- The lower cross plate of a 1,500 kg fork carriage. Forks, lifting chains and roller cheeks meet on it.
- Datum: fork top on the centre line; x = 0 is the front face, z is up.
- Front: two forks at y ±230, 165 wide, z -55 to 0. Each brings 7.4 kN down and 4.4 kN·m.
- Rear: cheeks 15 thick at |y| 252 to 267, from z = -55 up; chain lugs at y ±62.5, z 60 to 80, each pulling up about 8 kN.
- Ends: the load backrest's uprights stand at y ±378, with M12 screws at x = 12.5, z = 40.
- A sensor lead enters each fork at z = -20.
- Mast rails begin at x = 60. Nothing may hang below z = -60.
- Dry hall. 40 a year; plate over 15 mm is plasma-cut.

Forks pull down at ±230 and chains pull up at ±62.5, so the plate bends between them: 7.4 kN × 167.5 = 1.24 kN·m. The forks' own moment goes to the cheeks, which stand right behind them.

I take 25 mm S355, 756 mm long and 170 high at the forks, so that the whole depth of each fork root has plate behind it. It is plasma-cut, then drilled and tapped in a jig.

Between the forks the lower edge backs nothing, so it is cut away up to z = 0, with 20 mm corners. The 115 mm that remains has 55,000 mm³ and sees 23 MPa. The cut saves nearly 3 kg.

The 25 mm thickness also gives the M12 threads in the ends enough metal: the hole runs at mid-thickness, drilled 29 mm deep and threaded for 24. A 16 mm hole behind each fork passes its sensor lead.

CAD program (FreeCAD, mm):

```python
"""Lower carriage plate."""

import FreeCAD as App
import Part
from FreeCAD import Vector

X, Y = Vector(1, 0, 0), Vector(0, 1, 0)
SIDES = (-1, 1)  # near, far
PITCH = {3: 0.5, 4: 0.7, 5: 0.8, 6: 1, 8: 1.25, 10: 1.5, 12: 1.75, 16: 2}  # ISO metric coarse
FORK_W = 165
FORK_H = 55
FORK_Y = 230
NOSE_H = 40
CARRIAGE_Y = 378
CARRIAGE_T = 25
LOWER_PLATE = (-FORK_H, 115)
BACKREST_W = 45
BACKREST_SCREWS = (40, 385)


def block(x0, x1, y0, y1, z0, z1):
    return Part.makeBox(x1 - x0, y1 - y0, z1 - z0, Vector(x0, y0, z0))


def tapped(point, along, m, depth):
    """Blind threads, drilled three pitches deeper."""
    core, floor = (m - PITCH[m]) / 2, depth + 3 * PITCH[m]
    return [
        Part.makeCylinder(m / 2, depth, point, along),
        Part.makeCylinder(core, floor, point, along),
        Part.makeCone(core, 0, 0.6 * core, point + along * floor, along),
    ]


BACKREST_X = BACKREST_W / 2 - 8
PHOTOCELL_Z = -NOSE_H / 2
span = LOWER_PLATE
screw = BACKREST_SCREWS[0]

plate = block(0, CARRIAGE_T, -CARRIAGE_Y, CARRIAGE_Y, *span)
for s in SIDES:
    for tool in tapped(Vector(BACKREST_X - 2, s * CARRIAGE_Y, screw), Y * -s, 12, 24):
        plate = plate.cut(tool)
    plate = plate.cut(Part.makeCylinder(16 / 2, CARRIAGE_T, Vector(0, s * FORK_Y, PHOTOCELL_Z), X))

arch = FORK_Y - FORK_W / 2 - 15
opening = block(0, CARRIAGE_T, -arch, arch, -2 * FORK_H, 0)
corners = [e for e in opening.Edges if e.BoundBox.XLength > CARRIAGE_T / 2 and e.BoundBox.YLength < 1 and e.BoundBox.ZLength < 1]
plate = plate.cut(opening.makeFillet(20, corners))

result = plate.removeSplitter()
Part.show(result)
```
